- End stop of a robot's shoulder, one for each direction; works between two flat iron faces 44 mm wide, at a radius of 219 mm.
- Is held on one face by a central M8 screw with a steel sleeve, 10 mm long and 10.4 across. The other face strikes it squarely.
- Room along the blow: 80 mm. The seat is placed to suit the length.
- Must bear the drive's peak of 13.5 kN m, which is 62 kN here, without harm.
- In a crash at full speed it takes 5.6 kJ once and is then replaced. The iron behind it is laid out for 220 kN.
- Oil mist, dust, 5 to 45 °C.
- 2,000 a year.

A crash must be spent in a cheap piece, while a drive that merely pushes against the stop must leave no mark. PA6 does both: it flows at about 80 MPa and takes some 64 J/cm³ before it is spent.

The diameter fills the 44 mm faces. With a 15 mm bore for the screw's head, 1,344 mm² remain, and 62 kN presses them with 46 MPa. At 72 mm long the piece has 98 cm³, enough for 6.2 kJ. The end force is estimated at 220 kN, right at the limit, so a crash test must confirm it.

The bore stops 9.8 mm above the seat. The 10 mm sleeve stands 0.2 mm proud of that floor, so the screw clamps steel and the plastic cannot creep it loose. Everything is round, so it is turned from rod, with a 1 mm chamfer at the striking end.

The model, in CadQuery:

```python
"""Buffer."""

import cadquery as cq

SPOT = {6: 12, 8: 15, 10: 22, 12: 20, 16: 26}
ARM_BUFFER = (44, 72, 8)  # d, length, screw
BUFFER_FLOOR = 9.8


def make_buffer(d, length, screw):
    return (
        cq.Workplane("XY")
        .circle(d / 2)
        .extrude(length)
        .faces(">Z")
        .edges()
        .chamfer(1)
        .faces(">Z")
        .workplane(origin=(0, 0, length))
        .cboreHole(screw + 2.5, SPOT[screw], length - BUFFER_FLOOR)
    )


result = make_buffer(*ARM_BUFFER)
```
